Cables come up out of a frame tube and have to turn square into the backpack beside it, out of sight and out of the rain. A hood is needed over that corner; 400 a year, the same for left and right.

Take the tube's axis where it leaves its clamp as origin, y up along the tube, x away from the backpack. The clamp's end face is 30 deep about the axis. It reaches 15 toward the backpack, where its corner away from the mounting plate is rounded to 12, and 23 the other way, but only 12.3 over the 6 farthest from the plate. The tube stays below it. A mounting plate lies 15 behind the axis, 30 wide and 32 high above the clamp, with an M4 thread at (9, 26).

The backpack's wall is 22 from the axis, 2.5 thick, with an 18.5 hole at y = 13. Up to four cables pass, the thickest 5 mm. They must not rub on a sharp edge. Cartons may knock the hood.

A hollow elbow with a spout on one side, and below it a hole narrower than the room, would have to be moulded in two pieces. At 400 a year, PA12 powder printing makes it whole, tough enough for knocks, and without tooling.

The body covers the clamp's end, all but its ear, and the plate's 32 mm height, and reaches 2 mm past them toward the backpack. Its side walls are 2 mm. The room inside is rounded to 14 mm opposite the spout, which leads the cables round the corner. Were the room open below, its square corner would overhang the clamp's rounded one and leave a gap of about 10 × 5 mm, where rain gets in when the wearer bends. So it has a 3 mm floor, with a 23 mm hole on the tube's axis for the cables. The floor lies on the clamp's end all round that hole, which closes the gap.

The spout is 18 across and 9 long. It bridges the 5 mm gap to the backpack, passes the wall and ends about 1.5 mm inside, so the cables lie on nylon and not on the hole's edge. Its 15 mm bore takes the whole bundle. Both ends of that bore, and of the hole in the floor, are rounded to 1 mm, because the cables would rub on square edges as they turn.

Above the room the hood is solid. One M4 screw goes right through there into the plate, with about 3.5 mm of nylon round it, and never meets the cables.

CAD program (build123d, mm):

```python
"""Cable hood. An elbow over the tube's upper end, with a spout into the backpack: origin on the tube's axis."""

from build123d import *

CLEAR = {2.5: 2.9, 3: 3.4, 4: 4.5, 5: 5.5}
BLOCK = 30
HOOD_SIZE = (32, 32)
HOOD_WALL = 2
HOOD_FLOOR = (3, 23)  # thickness, and the cables' hole; it shuts the gap over the clamp's rounded corner
HOOD_SCREW = (9, 26)
SPOUT_AT = 13
SPOUT_D = 18
CABLE_EDGE = 1  # radius of the edges that the cables turn on
BASE_UP = (Align.CENTER, Align.CENTER, Align.MIN)


def rounded(points):
    """A polygon through (x, y) or (x, y, corner radius)."""
    with BuildSketch() as shape:
        with BuildLine():
            Polyline([p[:2] for p in points], close=True)
        make_face()
        for x, y, radius in (p for p in points if len(p) > 2):
            fillet(shape.vertices().sort_by_distance((x, y, 0))[0], radius)
    return shape.sketch


length, inner = HOOD_SIZE[1], BLOCK / 2 - HOOD_SIZE[0]
with BuildPart() as hood:
    extrude(rounded([(inner, 0), (BLOCK / 2, 0), (BLOCK / 2, length, 6), (inner, length, 2)]), BLOCK / 2, both=True)
    with Locations(Plane((inner, SPOUT_AT, 0), z_dir=(-1, 0, 0))):
        Cylinder(SPOUT_D / 2, 9, align=BASE_UP)
    room, (floor, cable_hole) = BLOCK / 2 - HOOD_WALL, HOOD_FLOOR
    extrude(rounded([(inner + HOOD_WALL, floor), (room, floor), (room, SPOUT_AT + 10, 14), (inner + HOOD_WALL, SPOUT_AT + 10)]), room, both=True, mode=Mode.SUBTRACT)
    with Locations(Plane((0, floor, 0), z_dir=(0, 1, 0))):
        Hole(cable_hole / 2, 2 * floor)
    with Locations(Plane((inner, SPOUT_AT, 0), z_dir=(-1, 0, 0))):
        Hole(SPOUT_D / 2 - 1.5, 10)
    with Locations(HOOD_SCREW):
        Hole(CLEAR[4] / 2)
    # Both ends of the spout's bore and of the hole in the floor
    fillet([e for e in hood.edges().filter_by(GeomType.CIRCLE) if round(e.radius, 2) in (SPOUT_D / 2 - 1.5, cable_hole / 2)], CABLE_EDGE)

result = hood.part
```
